Lower half of the gearbox that drives a robot vacuum's side brush. It holds the gears and guides the brush shaft.

- Datum: motor axis, in the joint plane with the cover; x toward the brush, depths downward; mm.
- Idler: at x 15, tip radius 12.8, on a 2 x 12 pin that reaches 1.95 above the joint.
- Output gear: at x 31.5, tip radius 14.3. The lowest gear faces are at depth 8.0.
- Its acetal shaft is 8.0 across at the gear, tapers to 7.8, and runs down to the brush at depth 16.4. A felt ring 1.5 thick lies on the brush.
- Chassis: two bosses for 2.6 screws at x 15, y ±18.5, tops at depth 2. The floor rises to depth 11.4 and has a 12.4 hole round the shaft.
- Torque at the shaft: 0.025 N m, 0.1 peak, at 171 rpm.
- Dust and hair below; 200,000 a year.

The shaft turns slowly under a light load, so the case itself can be its bearing. PA6 runs well against acetal and is tough enough for knocks on the brush, and it saves a bush.

The bearing is a tube 12 mm across that passes through the chassis floor and ends at depth 15.2, where the felt wipes it. The shaft's weight sets the gear down by 0.1 mm, onto the collar at depth 8.1, and the felt's top then lies at 15.0, so the tube squeezes it by 0.2. A tube that ended at 14.95 would touch the felt only with the gear at depth 8.0, and would stand 0.05 clear once the gear has settled. The bore is about 7 mm long and tapers with the shaft, which keeps 0.3 mm of play along its whole length.

Three round chambers run into each other round the motor, idler and output axes. Walls are 1.7 mm and the floor 2. The output gear has about 0.5 mm of room all round. The case's underside, at depth 10.5, clears the chassis by 0.9.

The idler's pin sits in a blind seat, so no dirt enters there. Two ears, 2 mm thick, lie on the chassis bosses. The piece is moulded open side up and draws straight, without slides.

The model, in build123d:

```python
"""Brush case. z is the height above the room's floor: the joint plane lies at z = 29, and a depth is 29 - z."""

import math
from build123d import *

SIDES = (1, -1)  # the ears, at +y and -y
CUT = Mode.SUBTRACT
WALL = 2.0
DRAFT = 0.6  # degrees, of moulded walls
LEAD = 0.3  # lead-in of bores and spigots
L_CLEAR = 2.9
L_BOSS = 5.6
PIN_D = 2.0  # ISO 2338 pins
BODY_R = 160.0
BRUSH_STAGES = ((0.5, 10, 50), (0.5, 10, 56))


def stations(stages):
    """Distance of each shaft of a train from the motor's."""
    return [sum(m * (a + b) / 2 for m, a, b in stages[:k]) for k in range(len(stages) + 1)]


_, IDLER_S, BRUSH_S = stations(BRUSH_STAGES)
HUB_Z = (4.0, 12.6)
FELT_GAP = 1.2  # from brush to tube with the gear at depth 8.0; 1.3 once it rests on its collar, for felt 1.5 thick
BOX_Z = 18.5
BOX_TOP = 29.0
BOX_R = 16.6
BOX_EAR = 18.5
JOURNAL_D = 8.0


def tan(degrees):
    return math.tan(math.radians(degrees))


def prism(sketch, z0, z1, draft=DRAFT):
    """A sketch extruded from z0 to z1, narrowing by the draft as it goes."""
    solids = []
    for face in sketch.faces():
        solid = Solid.extrude(face.moved(Pos(0, 0, z0)), (0, 0, z1 - z0))
        sides = [f for f in solid.faces() if abs(f.normal_at().Z) < 1e-6]
        solids.append(solid.draft(sides, Plane((0, 0, z0), z_dir=(0, 0, z1 - z0)), draft) if draft else solid)
    return solids[0] if len(solids) == 1 else Compound(solids)


def spun(profile):
    """An (r, z) profile revolved about z."""
    return Solid.revolve(Face(Wire.make_polygon([(r, 0, z) for r, z in profile])), 360, Axis.Z)


def edges_at(shape, z):
    """The edges that lie on the level z."""
    return shape.edges().filter_by(lambda edge: all(abs(edge.position_at(t).Z - z) < 1e-4 for t in (0, 0.5, 1)))


def rounded(solid, z, r):
    """A solid whose edges on the level z are rounded: an outside corner, or the inside corner of the pocket that it cuts."""
    return solid.fillet(r, edges_at(solid, z)) if r else solid


def rooted(solid, z, r):
    """A wall, rib or boss that stands on the level z or hangs from it, with a fillet all round its root."""
    if not r:
        return solid
    ground = Solid.make_cylinder(2 * BODY_R, WALL, Plane((0, 0, z), z_dir=(0, 0, z - solid.center().Z)))
    both = ground.fuse(solid)
    return both.fillet(r, edges_at(both, z).sort_by(SortBy.LENGTH)[:-1]).cut(ground)


def taper(sketch, z0, z1, draft=DRAFT, mode=Mode.ADD, root=0.0, end=0.0):
    """root and end: the radii of a fillet round the root z0, and of the edges at the end z1."""
    add(rooted(rounded(prism(sketch, z0, z1, draft), z1, end), z0, root), mode=mode)


def post(d, z0, z1, draft=DRAFT, lead=0.0, root=0.0, end=0.0):
    """A round boss, d across at its root z0, with a chamfered or rounded tip."""
    tip, back = d / 2 - abs(z1 - z0) * tan(draft), math.copysign(lead, z1 - z0)
    boss = spun([(0, z0), (d / 2, z0), *([(tip, z1 - back)] if lead else []), (tip - lead, z1), (0, z1)])
    add(rooted(rounded(boss, z1, end), z0, root))


def bore(d, z0, z1, draft=0.0, lead=LEAD, end=0.0):
    """A hole, d across at its mouth z0, with a lead-in; end: the radius round its floor."""
    r, into = d / 2 - abs(z1 - z0) * tan(draft), math.copysign(lead, z1 - z0)
    add(rounded(spun([(0, z0), (d / 2 + lead, z0), *([(d / 2, z0 + into)] if lead else []), (r, z1), (0, z1)]), z1, end), mode=CUT)


def box_outline(inset=0.0):
    """The brush gearbox from above: three round chambers that run into each other."""
    with BuildSketch() as sketch:
        for x, r in ((0, BOX_R), (IDLER_S, BOX_R - 1.4), (BRUSH_S, BOX_R)):
            with Locations((x, 0)):
                Circle(r - inset)
    return sketch.sketch


def box_ears_outline():
    with BuildSketch() as sketch:
        with Locations((IDLER_S, 0)):
            SlotCenterToCenter(2 * BOX_EAR, L_BOSS + 1.4, rotation=90)
        with Locations(*[(IDLER_S, s * BOX_EAR) for s in SIDES]):
            Circle(L_CLEAR / 2, mode=CUT)
    return sketch.sketch


floor = BOX_Z + WALL
with BuildPart() as case:
    taper(box_ears_outline(), BOX_TOP, BOX_TOP - WALL, 0)
    taper(box_outline(), BOX_TOP, BOX_Z)
    taper(box_outline(1.7), BOX_TOP, floor, mode=CUT)
    with Locations((IDLER_S, 0)):
        post(5, floor, floor + 0.4, 0)
        bore(PIN_D + 0.03, floor + 0.4, BOX_Z + 0.45, lead=0.2)
    with Locations((BRUSH_S, 0)):  # plain bearing of the brush shaft
        post(JOURNAL_D + 4, BOX_Z, HUB_Z[1] + FELT_GAP, lead=LEAD)
        post(JOURNAL_D + 3, floor, floor + 0.4, 0)
        bore(JOURNAL_D + 0.3, floor + 0.4, HUB_Z[1] + FELT_GAP, DRAFT)

result = case.part
```
